Inside a robot's elbow, loose motor leads lie next to a drive shaft that spins at up to 3,300 rpm. A fixed guard has to keep them apart.

- The shaft is 38 mm in diameter along the guarded length.
- Positions count forward from the housing's rear face. A 47 mm bearing fills the first 7 mm of the rear wall, which is 14 mm thick. Its outer ring needs a shoulder at least 1 mm wide in that wall.
- A web in the front housing lies between 119 and 124 mm. The shaft widens to 64 mm at 130.5 mm. Four M4 screw heads, 7 mm wide on a 50 mm circle, stand on the rear of that wide part, back to 126.5 mm, and spin with it.
- The holes in wall and web will be bored to suit the guard, which goes in from the front.
- The leads press on it lightly; it carries no other load.
- It must not work loose or rattle. 300 a year.

The guard has to fit between a 38 mm shaft and a 47 mm bearing that needs its shoulder. Drawn 6061 tube of 44.45 mm outside and 1.6 mm wall does this as it comes: its bore is 41.25 mm, so the shaft has 1.6 mm all round, and a 44.55 mm hole behind the bearing leaves a shoulder of 1.2 mm.

So the part is only sawn and deburred. It is 116 mm long, from 8 to 124 mm. That keeps it 1 mm off the bearing, and 6.5 mm short of the wide part of the shaft. The screw heads there pass 2.5 mm in front of the tube's end, so it mustn't be longer or sit further forward. Its rear 6 mm are bonded into the wall, which stops it turning or rattling. The front end rests in the web with a little clearance, so the two housings needn't line up perfectly. Light leads ask nothing more of the wall.

The model, in build123d:

```python
"""Shaft guard. It lies along z, which points forward; the housing's rear face is at z = -27."""

import math
from typing import NamedTuple
from build123d import *

ELBOW_RISE = 145  # from the elbow joint's axis up to the drive shaft's


class Bearing(NamedTuple):
    bore: float
    outside: float
    width: float

    @property
    def housing(self):
        """An H7 bore, for an outer ring that slides. Not used here: this bearing is pressed into a tighter one."""
        return self.outside + 0.02


def facing(way, x=0, y=0, z=0):
    """A face through x, y, z that looks that way."""
    normal = [int(way[0] + "1") * (way[1] == axis) for axis in "XYZ"]
    return Plane((x, y, z), x_dir=(0, 1, 0) if way[1] == "X" else (1, 0, 0), z_dir=normal)


B6807 = Bearing(35, 47, 7)
BULKHEAD = facing("-X", x=-27, z=ELBOW_RISE)
BARREL_FRONT = facing("+X", x=105, z=ELBOW_RISE)
GUARD_D = 44.45
GUARD_WALL = 1.6


def disc(diameter, u=0, v=0):
    return Pos(u, v) * Face(Wire.make_circle(diameter / 2))


def pad(shape, on, high, mode=Mode.ADD, taper=0):
    extrude(on * shape, abs(high), dir=on.z_dir * math.copysign(1, high), taper=taper, mode=mode)


J4_WEB = (-13, -8)
GUARD_FROM, GUARD_TO = BULKHEAD.origin.X + B6807.width + 1, BARREL_FRONT.origin.X + J4_WEB[1]

with BuildPart() as guard:
    pad(disc(GUARD_D) - disc(GUARD_D - 2 * GUARD_WALL), Plane.XY.offset(GUARD_FROM), GUARD_TO - GUARD_FROM)

result = guard.part
```
